The housing joins the two end shields of a small servo motor and carries its stator. Datum: front end and axis; lengths run backward; x right, y up, seen from behind.

- Rear shield's face at 67 mm; its spigot is 67 g6, 6 long. The front flange's spigot is 68 g6, 6 long.
- Both shields are held by M3 screws at (−19, 35) and its quarter turns, reaching 5.5 mm in at the front and 8.5 at the rear.
- Stator: 68.09 mm across, 30 long, rear end at 45, shrunk in from the front. A 2.5 x 4 mm dowel at 18, 315°, keys it.
- A 2 mm dowel at (−13.5, −35.5) in the rear end sets the shield's angle.
- Cable gland M16 x 1.5 on top at 54, washer 22.5 mm.
- Keep clear of M5 heads, 8.5 mm across, on a 90 mm circle at 45°; stay within 80 mm square.
- Torque 1.91 N m; about 20 W of heat; IP65.
- Yearly need: 20,000.

One section from end to end suits an extrusion, and 6063-T6 leads the stator's heat out well. The section is a 74 mm barrel with 45 mm wide flats, 79 mm across. The barrel leaves the corners open for the M5 heads, and the lobes hold the M3 threads, tapped 10.5 mm deep.

The bore is 68 mm down to 45 and 67 mm beyond. That half-millimetre step stops the stator at its place. Stator seat and both spigot seats are bored in one chucking, so they share one axis.

The wall is 3 mm round the stator at the barrel. On top it is 6 mm at the gland, which gives four turns of thread. The top flat stays plain for the gland's washer, while five shallow grooves in each side add a little cooling surface.

The stator dowel's hole is reamed 0.02 mm under size, so the pin closes the sealed wall.

The model, in FreeCAD:

```python
"""Housing."""

import FreeCAD as App
import Part
from FreeCAD import Vector
from math import cos, radians, sin, sqrt, tan

BODY_HALF, LOBE_HALF, BARREL_R = 39.5, 22.5, 37  # the cross-shaped section of the body
LOBE_R, ROOT_R = 2.5, 3
HOUSING_AT, HOUSING_L = 10, 67
GROOVES, GROOVE_PITCH, GROOVE_R, GROOVE_DEPTH = 5, 6.4, 3, 1.5
SCREW_NEAR, SCREW_FAR = 19, 35  # the frame screws, which hold both shields, stand in a pinwheel
POWER_GLAND_AT = 64
TAP_DRILL = {2: 1.6, 2.5: 2.05, 3: 2.5, 4: 3.3, 16: 14.5}
FRAME_THREAD, FRAME_DRILL = 10.5, 12.5
DOWEL_D = 2
DOWEL_DEPTH = 5
DOWEL_XY = (-13.5, -35.5)
STATOR_DOWEL_D = 2.5
STATOR_DOWEL_AT = 28
STATOR_DOWEL_ANGLE = 315
STATOR_DOWEL_HOLE = STATOR_DOWEL_D - 0.02  # the m6 pin shuts the sealed wall, and stays tight when the stator stretches it
STATOR_SEAT_D = 68
REAR_REGISTER_D = 67
SHEET_T = 0.5
SHEETS = 60
STACK_AT = 25
STACK_L = SHEETS * SHEET_T
STACK_END = STACK_AT + STACK_L
GLAND_THREAD = 16

Z_AXIS = Vector(0, 0, 1)


def polar(r, angle):
    return r * cos(radians(angle)), r * sin(radians(angle))


def pinwheel(x, y):
    return [(x, y), (-y, x), (-x, -y), (y, -x)]


FRAME_SCREWS = pinwheel(-SCREW_NEAR, SCREW_FAR)


def revolved(points):
    """A closed (radius, z) outline, revolved about Z."""
    outline = [Vector(r, 0, z) for r, z in points]
    return Part.Face(Part.makePolygon(outline + outline[:1])).revolve(Vector(), Z_AXIS, 360)


def long_edges(shape):
    """The edges that run the length of the housing."""
    return [e for e in shape.Edges if abs(e.CenterOfMass.z - HOUSING_L / 2) < 0.01]


def edges_at(shape, points):
    return [e for e in long_edges(shape)
            if any(abs(e.CenterOfMass.x - x) + abs(e.CenterOfMass.y - y) < 0.01 for x, y in points)]


def cross_body():
    """The body's cross-shaped section, over the length of the housing."""
    half, lobe = BODY_HALF, LOBE_HALF
    root = sqrt(BARREL_R**2 - lobe**2)
    body = Part.makeCylinder(BARREL_R, HOUSING_L).multiFuse([
        Part.makeBox(2 * lobe, 2 * half, HOUSING_L, Vector(-lobe, -half, 0)),
        Part.makeBox(2 * half, 2 * lobe, HOUSING_L, Vector(-half, -lobe, 0)),
    ]).removeSplitter()
    body = body.makeFillet(LOBE_R, edges_at(body, pinwheel(-lobe, half) + pinwheel(lobe, half)))
    return body.makeFillet(ROOT_R, edges_at(body, pinwheel(-lobe, root) + pinwheel(lobe, root)))


def drilled(d, depth, core, core_depth):
    """A blind hole that runs from z = 0 down: d to depth, then the drill's core and point."""
    return revolved([(0, 0), (d / 2, 0), (d / 2, -depth), (core / 2, -depth), (core / 2, -core_depth),
                     (0, -core_depth - core / 2 / tan(radians(59)))])


def housing_body():
    """The extruded profile: five round grooves in each side."""
    grooves = []
    for i in range(GROOVES):
        y = (i - (GROOVES - 1) / 2) * GROOVE_PITCH
        groove = Part.makeCylinder(GROOVE_R, HOUSING_L, Vector(BODY_HALF + GROOVE_R - GROOVE_DEPTH, y, 0))
        grooves += [groove, groove.rotated(Vector(), Z_AXIS, 180)]
    body = cross_body().cut(grooves)
    return body.makeFillet(0.5, [e for e in long_edges(body)
                                 if abs(abs(e.CenterOfMass.x) - BODY_HALF) < 0.01
                                 and e.Length > HOUSING_L - 0.01
                                 and abs(e.CenterOfMass.y) < GROOVES * GROOVE_PITCH / 2])


HOUSING_BORE = [(STATOR_SEAT_D / 2 + 0.4, 0), (STATOR_SEAT_D / 2, 0.9), (STATOR_SEAT_D / 2, STACK_END - HOUSING_AT),
                (REAR_REGISTER_D / 2, STACK_END - HOUSING_AT), (REAR_REGISTER_D / 2, HOUSING_L - 0.9), (REAR_REGISTER_D / 2 + 0.4, HOUSING_L)]

frame_hole = drilled(3, FRAME_THREAD, TAP_DRILL[3], FRAME_DRILL)
dowel_hole = drilled(DOWEL_D, DOWEL_DEPTH, DOWEL_D - 0.2, DOWEL_DEPTH + 1)

housing = housing_body()
housing = housing.cut(revolved([(0, 0), *HOUSING_BORE, (0, HOUSING_L)]))
for x, y in FRAME_SCREWS:
    housing = housing.cut(frame_hole.translated(Vector(x, y, HOUSING_L)))
    housing = housing.cut(frame_hole.rotated(Vector(), Vector(1, 0, 0), 180).translated(Vector(x, y, 0)))
housing = housing.cut(dowel_hole.translated(Vector(*DOWEL_XY, HOUSING_L)))
housing = housing.cut(Part.makeCylinder(GLAND_THREAD / 2, 10, Vector(0, BODY_HALF, POWER_GLAND_AT - HOUSING_AT), Vector(0, -1, 0)))
housing = housing.cut(Part.makeCylinder(STATOR_DOWEL_HOLE / 2, BODY_HALF, Vector(0, 0, STATOR_DOWEL_AT - HOUSING_AT),
                                        Vector(*polar(1, STATOR_DOWEL_ANGLE), 0)))

result = housing.removeSplitter()
Part.show(result)
```
